- Leg of a drone, between the hub and a landing skid, splayed outward by 19°. 40 a year.
- Measured along the leg, up from the skid's axis.
- Lower socket: 18.2 mm bore from 14 (floor) to 36, bonded, with an M3 cross bolt at 26, in the plane of the splay.
- Upper socket: 18.1 mm bore from 334 to 366 (floor), slit and drawn tight by an M3 cross bolt at 344, square to the plane of the splay.
- Normal touchdown: 275 N straight up at the skid.
- In a harder landing it should spring back from as much energy as possible without setting, and it should weigh under 70 g.
- The workshop can't cut carbon fibre.

The leg bends as a cantilever out of the upper socket. Of the 275 N, 90 N acts across it, which makes 30 N m at the socket's mouth and 139 MPa in an 18 × 16 mm tube.

Many alloys would carry that, but the harder landing decides. The energy a tube returns grows with the square of its yield stress. In 7075 at 500 MPa this one takes σ²IL/6Ec² = 4.6 J; in 6061 it would take about 1.1 J. With a 1 mm wall it weighs 53 g.

It is sawn from stock tube to 352 mm, floor to floor, and drilled with two 3.2 mm cross holes. The upper hole, 330 mm from the lower end, lies near the highest bending moment. It enters at the sides, on the neutral axis, where it costs little strength. The lower one, at 12 mm, runs in the plane of bending, where the moment is small.

CAD program (build123d, mm):

```python
"""Strut. z runs up from its lower end, which lies 14 above the skid's axis; x lies in the plane of the splay."""

from build123d import *

M3_CLEAR = 3.2
CLOCK_HOLE = 3.1  # for the tip of a locating screw; this tube has no such hole
STRUT_D = 18
STRUT_WALL = 1
LEG_L = 375
BRACKET_FLOOR = -9
BRACKET_BOLT = -31
TEE_FLOOR = 14
TEE_BOLT = 26
STRUT_L = LEG_L + BRACKET_FLOOR - TEE_FLOOR
STRUT_HOLES = (TEE_BOLT - TEE_FLOOR, STRUT_L + BRACKET_BOLT - BRACKET_FLOOR)
d = STRUT_D
wall = STRUT_WALL
length = STRUT_L
holes = [(STRUT_HOLES[0], Plane.YZ), (STRUT_HOLES[1], Plane.XZ)]
clock_holes = ()

with BuildPart() as piece:
    with BuildSketch():
        Circle(d / 2)
        Circle(d / 2 - wall, mode=Mode.SUBTRACT)
    extrude(amount=length)
    for z, plane in holes:
        with Locations(Pos(0, 0, z) * plane.location):
            Hole(M3_CLEAR / 2)
    for z, side in clock_holes:
        with Locations(Pos(0, side * d / 2, z) * Rot(-side * 90, 0, 0)):
            Hole(CLOCK_HOLE / 2, d / 2)

result = piece.part
```
